Beside the roll motor in a robot arm's elbow, a round opening lets a fitter reach the motor's power plug, and a cap has to close it against paper dust. Centred on the opening, which is 50 mm in diameter, are a machined land of 88 mm and four M4 threads on a 72 mm circle, the first at 45°; a 0.5 mm gasket lies between. The cap must leave a space at least 40 mm wide and 30 mm deep outside the land for the slack of the motor's leads, carries no load but a chance knock, and is needed 300 times a year.

The job is a small round hood with a flange. Turning it from 6061 bar needs no pattern or mould, which suits a part this size at 300 a year, and aluminium keeps the moving elbow light.

The flange is 84 mm in diameter and 5 mm thick, so it stays 2 mm inside the land all round. Four 4.5 mm holes lie on the 72 mm circle, and the screw heads have a flat ring outside the crown to bear on.

Inside is a plain bore of 44 mm, 35 mm deep, a little more than the leads ask. The crown tapers from 62 to 54 mm outside, then slopes to a flat top of 44 mm. The wall is thus 9 mm at the flange and 5 mm near the top, and the end is 5 mm thick; the sloped corner between them keeps 3.5 mm, enough for a knock.

The crown is turned first on the bar, then the hollow from the rim. Paint finishes it.

The part in FreeCAD (millimetres):

```python
"""Outlet cap."""

import math
import FreeCAD as App
import Part
from FreeCAD import Vector

CLEAR = {3: 3.4, 4: 4.5, 5: 5.5, 6: 6.6, 8: 9, 10: 11, 12: 13.5, 16: 18}


def polar(radius, angle, centre=(0, 0)):
    return centre[0] + radius * math.cos(math.radians(angle)), centre[1] + radius * math.sin(math.radians(angle))


def circle_of(pcd, count, start=0, centre=(0, 0)):
    return [polar(pcd / 2, start + 360 * k / count, centre) for k in range(count)]


def turned(profile):
    """Revolves a profile of (radius, level)."""
    points = [Vector(r, 0, level) for r, level in profile]
    face = Part.Face(Part.makePolygon(points + points[:1]))
    return face.revolve(Vector(0, 0, 0), Vector(0, 0, 1), 360)


CAP_D = 84
CAP_H = 40
CAP_T = 5
CAP_PCD = 72
CAP_OUTSIDE = [(CAP_D / 2, 0), (CAP_D / 2, CAP_T - 1), (CAP_D / 2 - 1, CAP_T), (31, CAP_T), (27, CAP_H - 5), (22, CAP_H), (0, CAP_H)]
CAP_BORE, CAP_DEPTH = 44, CAP_H - 5
CAP_HOLES = [Part.makeCylinder(CLEAR[4] / 2, CAP_T + 2, Vector(x, y, -1)) for x, y in circle_of(CAP_PCD, 4, 45)]

cap = turned([(CAP_BORE / 2, 0), *CAP_OUTSIDE, (0, CAP_DEPTH), (CAP_BORE / 2, CAP_DEPTH)])
cap = cap.cut(CAP_HOLES)

result = cap
Part.show(result)
```
